We need the axle stub for the bottom guide roller of a sliding mast section. It stands out sideways from the back of a steel upright and never comes off again.

All distances are from the upright's back face. The web behind that face is 15 thick and has a 35 mm hole for the stub. Its far side is the track of another roller, so nothing may stand proud there. The guide roller is 30 wide, with a blind bore of 45, 27.5 deep. Its near face must stand 18 off the upright so that it meets its own track.

At full lift the roller pushes with 18 kN, square to the stub and at the middle of its width. The mast works indoors for years without attention to this joint. 300 a year.

A permanent joint to a steel upright points to welding, so the stub is turned from S355.

A 34.8 spigot locates it in the 35 hole and ends level with the web's far side. Its end has an 8 mm bevel at 45°, which gives the weld from behind room to sit without standing in the other track. On the near side a 55 mm collar, 18 long, sets the roller's distance. It can be welded all round, where the moment is largest: 18 kN x 33 mm = 594 N m.

The roller is pressed on a seat of 45.02 against the collar. The seat is 27 long, so the roller meets the collar before its bore bottoms. At the root of the seat the bending stress is 18 kN x 15 mm / 8,950 mm³ = 30 MPa.

A plain round seat would shut the air into the blind bore. Squeezed from about 27 mm to 0.5, it would reach some 50 bar and push the roller off the collar with 5 MPa x 1,590 mm² = 8 kN. So the seat has a flat 0.5 deep along its whole length, which lets the air out. The flat is 9.4 wide, and the stub is welded in with it facing up or down: the roller pushes level, where the seat is still round.

The model, in FreeCAD:

```python
"""Low stub, with the roller's end up. The upright's back face is at z = -15; the collar runs from there to z = 3, and is welded to the upright all round."""

import FreeCAD as App
import Part
from FreeCAD import Vector

BEVELS = {"flank": 5, "leg cheek": 4, "mast foot": 15, "mast head": 6, "mast lug": 8, "mast rail": 8, "roller stub": 8}  # weld preparations at 45 degrees
CHANNEL_T = 15
ROLLER_W = 30
COLLAR = 3
STUB_D = 45
STUB_HOLE = 35
VENT = 0.5  # depth of the flat that lets the air out of the roller's bore


def lathe(*corners):
    """The half section of a round piece, from (diameter, z)."""
    points = [Vector(d / 2, 0, z) for d, z in corners]
    return Part.Face(Part.makePolygon(points + points[:1]))


STUB_SEAT = ROLLER_W - 3
reach = CHANNEL_T

spigot, seat, end, back = STUB_HOLE - 0.2, STUB_D + 0.02, COLLAR + STUB_SEAT, -reach - CHANNEL_T
bevel = BEVELS["roller stub"]
part = lathe((0, back), (spigot - 2 * bevel, back), (spigot, back + bevel), (spigot, -reach), (STUB_D + 10, -reach), (STUB_D + 10, COLLAR), (seat, COLLAR), (seat, end - 1), (seat - 2, end), (0, end)).revolve(Vector(0, 0, 0), Vector(0, 0, 1), 360)
# welded in with this side up or down, out of the roller's push
part = part.cut(Part.makeBox(VENT + 1, seat, STUB_SEAT, Vector(seat / 2 - VENT, -seat / 2, COLLAR)))

result = part
Part.show(result)
```
